When a robot's motor has been changed, the dealer sets that joint's zero with a hand-held probe, and each of the six joints needs a fixed seat for the probe's 4 mm tip, 10 mm deep. The seat goes on a cast boss at least 26 mm across with a central M12 hole, threaded at least 14 mm deep, and may stand 20 mm proud of it. It meets only hand force, but also weld spatter and splashes; 9,000 are needed a year.

Six places with the same thread allow one part for all joints. It is turned from C45, which stands up to repeated probing better than a seat drilled in a soft casting, and is painted with the robot, with its hole plugged meanwhile, as a coat of paint inside would keep the 4 mm tip out.

The M12 stud is 11 mm long, so it never bottoms in the shallowest hole, and a relief under the collar lets this seat flat. The collar is 22 mm across, inside the smallest boss. Above it an 18 mm body rises to 14 mm, enough for the 4 mm hole, 10 mm deep, with metal left beneath.

The hole is blind, so the part seats the probe but passes no movement from the joint. There are no flats; it is turned in by its round body, and thread locker keeps it from working loose.

Left open, the hole could fill with spatter and water, which would keep the tip from its full 10 mm. So each part gets a bought push-on rubber cap of 2 mm wall and 17 mm bore, 10 mm deep inside, which grips the 18 mm body down to the collar. It goes on when the paint is dry, is taken off for probing and is renewed when spatter has burnt it; with this the part stands 16 mm proud, within the 20 mm allowed.

The part in CadQuery (millimetres):

```python
"""Gauge cartridge."""

import cadquery as cq

PITCH = {3: 0.5, 4: 0.7, 5: 0.8, 6: 1, 8: 1.25, 10: 1.5, 12: 1.75, 16: 2, 20: 2.5, 24: 3}


def stud(size, length, edge=0.5):
    """A thread under z = 0 with its relief, DIN 76."""
    relief = 2.5 * PITCH[size]
    thread = (
        cq.Workplane("XY", origin=(0, 0, -length))
        .circle(size / 2)
        .extrude(length - relief)
        .faces("<Z or >Z")
        .chamfer(edge)
    )
    neck = (
        cq.Workplane("XY", origin=(0, 0, -relief))
        .circle(size / 2 - 0.75 * PITCH[size])
        .extrude(relief)
    )
    return thread.union(neck)


def drilled(d, depth):
    """A drill with its point, down from z = 0."""
    r = d / 2
    return (
        cq.Workplane("XZ")
        .polyline([(0, 0), (r, 0), (r, -depth), (0, -depth - 0.6 * r)])
        .close()
        .revolve(360, (0, 0), (0, 1))
    )


CARTRIDGE_HOLE = drilled(4, 10).translate((0, 0, 14))  # shut by a bought rubber cap, pushed over the body


def make_gauge_cartridge():
    collar = cq.Workplane("XY").circle(22 / 2).extrude(4).faces("<Z or >Z").chamfer(0.5)
    body = cq.Workplane("XY", origin=(0, 0, 4)).circle(18 / 2).extrude(10).faces(">Z").chamfer(0.5)
    return stud(12, 11).union(collar).union(body).cut(CARTRIDGE_HOLE)


result = make_gauge_cartridge()
```
